This part carries a servo motor on its gear and houses the front bearing, oil seal and brake. Heights run rearward from the mounting face.

- Gear: 35 mm bore, taking an 8 mm spigot; M5 screws on a 55 mm square, driven from behind; O-ring 35 x 2.5 round the bore
- Bearing 12 x 28 x 8, from -7 to 1, loaded with 850 N, oiled by the gear; retained both ways, with a 28 x 1.2 circlip behind
- Seal 15 x 30 x 7, from 4 to 11; weeping oil must not reach the brake
- Brake 50 mm across, seated at 13.5; pilot 31 x 1; four M3 screws at 22 mm radius, at 0, 90, 180 and 270°
- Motor tube: 65 mm square with fluted corners, meeting at 40.5; its spigot is 59.97 x 5
- Four M4 tie screws at 33 mm radius, 30° above and below horizontal, heads 7 x 4, sunk in the mounting face
- 3,000 a year

The part has to join several neighbours on one axis, with pockets and webs that would waste much metal if milled. At 3,000 a year a die pays, so it is die-cast in A380 with 0.5 mm of stock on the turned fits.

The bearing sits inside the 35 mm spigot, which leaves 3.5 mm of wall. A 1 mm lip stops it in front and the circlip behind. The O-ring's groove starts at the spigot itself, so the ring slides down with no ledge to cut it.

A hub carries the seal, and four radial webs take the brake's screws in blind M3 holes. Four slots through the hub, between the webs, drain weeping oil before it reaches the brake.

The corners are fluted behind the 5.8 mm mounting holes to admit screw heads and a key. Extra cored hollows beside the flutes keep the walls even. The thinnest wall, 0.85 mm and only 0.55 at the lead-in, is between each tie hole and the 60 mm register.

The model, in build123d:

```python
"""Front casting."""

from math import cos, radians, sin, tan
from build123d import *

BODY = 65
FLUTE_R = 7
FLUTE_EDGE_R = 2
FRONT_L = 40.5
SEAM_STEP = 0.2  # the casting stands this proud of the tube
REGISTER_D, REGISTER_L = 60, 5  # H7
REGISTER_RELIEF = 0.3
REGISTER_LEAD = (0.3, 1)  # lead-in: across, along
TIE_R, TIE_ANGLES = 33, (30, 150, 210, 330)
TIE_BORE_D = 7.5
TIE_HOLE_D, TIE_BORE_L = 4.3, 4.4  # the counterbore has the depth of DIN 974
LEAD_IN = 0.5
TAP_DRILL = {3: 2.5, 4: 3.3}
CAST_STOCK = 0.5
CAST_R = 1.2
BODY_DRAFT, EDGE_DRAFT, CORE_DRAFT, BOSS_DRAFT = 1, 1.5, 1.7, 3
BLEND_R = 0.8
EDGE_BREAK = 0.3  # on the cut edges that a hand meets
FLANGE, FLANGE_T, FLANGE_CORNER, FLANGE_CORNER_R = 70, 9.5, 5, 3
MOUNT_SQUARE, MOUNT_D = 55, 5.8  # for M5
SPIGOT_D, SPIGOT_L = 35, 8  # j6, centres the motor in its gear
LIP_D, LIP_T = 23.5, 1
FACE_GROOVE_BORE, FACE_GROOVE_D, FACE_GROOVE_L = SPIGOT_D, 42.5, 1.8  # for the gear's O-ring 35 x 2.5, which slides down the spigot with no ledge to cut it
FRONT_WALL = 4.5
FRONT_HUB_D = 37.5
BOSS_W = 6
LOBE_R, LOBE_W = 30.7, 7  # cores that keep the walls even beside the flutes
DRAIN_W = 4  # slots that lead what the seal weeps into the pockets between the webs, away from the brake
FRONT_BEARING = (12, 28, 8)  # 6001, open
FRONT_BEARING_AT = LIP_T - SPIGOT_L
SHOULDER_AT = FRONT_BEARING_AT + FRONT_BEARING[2]
CIRCLIP_GROOVE_D = 29.4
CIRCLIP_GROOVE_W = 1.3
SEAL = (15, 30, 7)  # DIN 3760
SEAL_AT = 4
BRAKE_AT = 13.5
BRAKE_PILOT_D = 31
BRAKE_D = 50
BRAKE_SCREW_R = 22
BRAKE_SCREW_ANGLES = (0, 90, 180, 270)
M3_THREAD_L, M3_DRILL_L = 7, 8.5  # blind holes for the brake's screws
ON_FLOOR = (Align.CENTER, Align.CENTER, Align.MIN)


def polar(r, angle, z=0):
    return Vector(r * cos(radians(angle)), r * sin(radians(angle)), z)


def lean(depth, draft):
    return depth * tan(radians(draft))


def section(points, rounded=(), radius=CAST_R):
    """A half section through (r, z) points, with the corners of the given numbers rounded."""
    with BuildSketch(Plane.XZ) as sketch:
        Polygon(*points, align=None)
        if rounded:
            fillet([sketch.vertices().sort_by_distance((*points[k], 0))[0] for k in rounded], radius)
    return sketch.sketch


def body_outline(z=0, grow=0):
    """The square body with a flute at each corner, behind each mounting hole."""
    with BuildSketch(Plane.XY.offset(z)) as outline:
        Rectangle(BODY + 2 * grow, BODY + 2 * grow)
        with GridLocations(MOUNT_SQUARE + 2 * FLUTE_R, MOUNT_SQUARE + 2 * FLUTE_R, 2, 2):
            RectangleRounded(4 * FLUTE_R - 2 * grow, 4 * FLUTE_R - 2 * grow, FLUTE_R - grow, mode=Mode.SUBTRACT)
        fillet([v for v in outline.vertices() if max(abs(v.X), abs(v.Y)) > BODY / 2 + grow - 0.01], FLUTE_EDGE_R + grow)
    return outline.sketch


def cut_square(z, size, corner, radius):
    with BuildSketch(Plane.XY.offset(z)) as outline:
        Rectangle(size, size)
        chamfer(outline.vertices(), corner)
        fillet(outline.vertices(), radius)
    return outline.sketch


def tie_places(z):
    return [polar(TIE_R, angle, z) for angle in TIE_ANGLES]


def drilled(d, depth, thread=0, thread_l=0):
    """A blind hole down from z = 0 with its drill point, and its thread at the major diameter."""
    mouth = [(thread / 2, 0), (thread / 2, -thread_l), (d / 2, -thread_l)] if thread else [(d / 2, 0)]
    with BuildPart() as hole:
        revolve(section([(0, 0), *mouth, (d / 2, -depth), (0, -depth - lean(d / 2, 20))]), Axis.Z)
    return hole.part


def web(top, floor, inner, outer, width=BOSS_W):
    """A radial web along +x with draft, blended into the floor that it stands on."""
    foot, sunk = width / 2 + lean(abs(top - floor), BOSS_DRAFT), floor + (1 if floor > top else -1)
    half = [(width / 2, top), (foot, floor), (foot + 2 * BLEND_R, floor), (foot + 2 * BLEND_R, sunk)]
    flank = section(half + [(-x, z) for x, z in reversed(half)], rounded=(1, 6), radius=BLEND_R)
    with BuildPart() as part:
        extrude(Pos(inner, 0) * Rot(0, 0, 90) * flank, outer - inner, dir=(1, 0, 0))
    return part.part


def level_faces(casting, z):
    return casting.faces().filter_by(Plane.XY).filter_by_position(Axis.Z, z - 0.01, z + 0.01)


def body_foot(casting, z):
    """The edges where the fluted body stands on a flange."""
    return level_faces(casting, z)[0].inner_wires()[0].edges()


def cut_face(casting, z):
    """The largest of the faces that are turned at z."""
    return level_faces(casting, z).sort_by(SortBy.AREA)[-1]


def front_blank():
    """The front casting as it leaves the die, which parts behind the flange."""
    end, face, nose = FRONT_L + CAST_STOCK, -CAST_STOCK, -SPIGOT_L - CAST_STOCK
    hub_top = BRAKE_AT + CAST_STOCK
    step = FRONT_L - REGISTER_L - REGISTER_RELIEF + CAST_STOCK
    register_r, seat_r, seal_r = REGISTER_D / 2 - CAST_STOCK, FRONT_BEARING[1] / 2 - CAST_STOCK, SEAL[1] / 2 - CAST_STOCK
    lip = FRONT_BEARING_AT + CAST_STOCK
    brake_web = web(hub_top, FRONT_WALL, FRONT_HUB_D / 2 - 1, REGISTER_D / 2)
    with BuildPart() as blank:
        extrude(cut_square(FLANGE_T, FLANGE, FLANGE_CORNER, FLANGE_CORNER_R), -(FLANGE_T - face), taper=EDGE_DRAFT)
        extrude(body_outline(FLANGE_T, SEAM_STEP + lean(FRONT_L - FLANGE_T, BODY_DRAFT)), end - FLANGE_T, taper=BODY_DRAFT)
        fillet(body_foot(blank, FLANGE_T), BLEND_R)
        with Locations((0, 0, nose)):
            Cone(SPIGOT_D / 2 + CAST_STOCK, SPIGOT_D / 2 + CAST_STOCK + lean(SPIGOT_L, CORE_DRAFT), SPIGOT_L, align=ON_FLOOR)
        fillet(blank.edges().filter_by(GeomType.CIRCLE).filter_by(lambda e: e.is_closed).sort_by(Axis.Z)[-1], BLEND_R)
        # room for the brake, bearing hub, and the cored seats of seal and bearing
        revolve(section([
            (0, end), (register_r + lean(REGISTER_L, BOSS_DRAFT), end), (register_r, step),
            (register_r - lean(step - FRONT_WALL, CORE_DRAFT), FRONT_WALL), (FRONT_HUB_D / 2 + lean(hub_top - FRONT_WALL, BOSS_DRAFT), FRONT_WALL),
            (FRONT_HUB_D / 2, hub_top), (seal_r + 0.2, hub_top), (seal_r - 0.2, SEAL_AT + CAST_STOCK), (seat_r + 0.2, SEAL_AT + CAST_STOCK),
            (seat_r - 0.3, lip), (LIP_D / 2 - CAST_STOCK, lip), (LIP_D / 2 - CAST_STOCK - 0.1, nose), (0, nose)], rounded=(3, 4)), Axis.Z, mode=Mode.SUBTRACT)
        with BuildSketch(Plane.XY.offset(end)):
            with Locations([Rot(0, 0, angle + 90) for angle in TIE_ANGLES]):
                SlotCenterPoint((LOBE_R - 3, 0), (LOBE_R, 0), LOBE_W)
        extrude(amount=FRONT_WALL + CAST_R + 0.3 - end, taper=CORE_DRAFT, mode=Mode.SUBTRACT)
        # drain slots behind the seal
        with BuildSketch(Plane.XY.offset(SEAL_AT + SEAL[2])):
            with PolarLocations((SEAL[1] + FRONT_HUB_D) / 4, len(BRAKE_SCREW_ANGLES), 45):
                Rectangle(2 * DRAIN_W, DRAIN_W)
        extrude(amount=DRAIN_W, taper=-2 * BOSS_DRAFT, mode=Mode.SUBTRACT)
        # webs that take the brake's screws
        with PolarLocations(0, len(BRAKE_SCREW_ANGLES)):
            add(brake_web)
        # cored mounting holes and counterbores
        with Locations((0, 0, face)):
            with GridLocations(MOUNT_SQUARE, MOUNT_SQUARE, 2, 2):
                Cone(MOUNT_D / 2 - 0.2, MOUNT_D / 2 - 0.2 - lean(FLANGE_T - face, BOSS_DRAFT), FLANGE_T - face, align=ON_FLOOR, mode=Mode.SUBTRACT)
        with Locations(tie_places(face)):
            Cone(TIE_BORE_D / 2 - 0.3, TIE_BORE_D / 2 - 0.3 - lean(TIE_BORE_L, BOSS_DRAFT + 1), TIE_BORE_L, align=ON_FLOOR, mode=Mode.SUBTRACT)
    return blank.part


def seal_mouth():
    """The recess that centres the brake, and the slope from it into the seal's seat, as (r, z) points."""
    pilot_r, seal_end = BRAKE_PILOT_D / 2, SEAL_AT + SEAL[2]
    return [(pilot_r + 0.3, BRAKE_AT), (pilot_r, BRAKE_AT - 0.3), (pilot_r, seal_end + 1), (SEAL[1] / 2, seal_end)]


far = FLANGE
floor = FRONT_L - REGISTER_L - REGISTER_RELIEF
seat_r, seal_r, register_r, spigot_r = FRONT_BEARING[1] / 2, SEAL[1] / 2, REGISTER_D / 2, SPIGOT_D / 2
with BuildPart() as casting:
    add(front_blank())
    # flange face, spigot and O-ring groove
    revolve(section([
        (0, -SPIGOT_L), (spigot_r - LEAD_IN, -SPIGOT_L), (spigot_r, LEAD_IN - SPIGOT_L), (spigot_r, 0), (far, 0), (far, -2 * SPIGOT_L), (0, -2 * SPIGOT_L)]), Axis.Z, mode=Mode.SUBTRACT)
    with BuildSketch():
        Circle(FACE_GROOVE_D / 2)
        Circle(FACE_GROOVE_BORE / 2, mode=Mode.SUBTRACT)
    extrude(amount=FACE_GROOVE_L, mode=Mode.SUBTRACT)
    # joint face, register, brake face, seal seat, circlip groove, bearing seat and lip
    revolve(section([
        (0, FRONT_L + 1), (far, FRONT_L + 1), (far, FRONT_L), (register_r + REGISTER_LEAD[0], FRONT_L), (register_r, FRONT_L - REGISTER_LEAD[1]), (register_r, floor),
        (BRAKE_D / 2 + LEAD_IN, floor), (BRAKE_D / 2 + LEAD_IN, BRAKE_AT), *seal_mouth(), (seal_r, SEAL_AT),
        (seat_r + 0.3, SEAL_AT), (seat_r, SEAL_AT - 0.3), (seat_r, SHOULDER_AT + CIRCLIP_GROOVE_W), (CIRCLIP_GROOVE_D / 2, SHOULDER_AT + CIRCLIP_GROOVE_W),
        (CIRCLIP_GROOVE_D / 2, SHOULDER_AT), (seat_r, SHOULDER_AT), (seat_r, FRONT_BEARING_AT), (LIP_D / 2, FRONT_BEARING_AT),
        (LIP_D / 2, -SPIGOT_L), (0, -SPIGOT_L)]), Axis.Z, mode=Mode.SUBTRACT)
    with GridLocations(MOUNT_SQUARE, MOUNT_SQUARE, 2, 2):
        Cylinder(MOUNT_D / 2, FLANGE_T, align=ON_FLOOR, mode=Mode.SUBTRACT)
    with Locations(tie_places(0)):
        Cylinder(TIE_BORE_D / 2, TIE_BORE_L, align=ON_FLOOR, mode=Mode.SUBTRACT)
        Cylinder(TIE_HOLE_D / 2, FRONT_L, align=ON_FLOOR, mode=Mode.SUBTRACT)
    hole = drilled(TAP_DRILL[3], M3_DRILL_L, 3, M3_THREAD_L)
    with Locations([polar(BRAKE_SCREW_R, angle, BRAKE_AT) for angle in BRAKE_SCREW_ANGLES]):
        add(hole, mode=Mode.SUBTRACT)
    # broken edges: the flange's rim, holes and groove, the mounting holes' far ends, the lip, and the rim of the joint face
    chamfer(cut_face(casting, 0).edges(), EDGE_BREAK)
    chamfer(level_faces(casting, FLANGE_T).edges().filter_by(GeomType.CIRCLE).filter_by(lambda e: e.is_closed), EDGE_BREAK)
    chamfer(cut_face(casting, -SPIGOT_L).inner_wires()[0].edges(), EDGE_BREAK)
    chamfer(cut_face(casting, FRONT_L).outer_wire().edges(), EDGE_BREAK)

result = casting.part
```
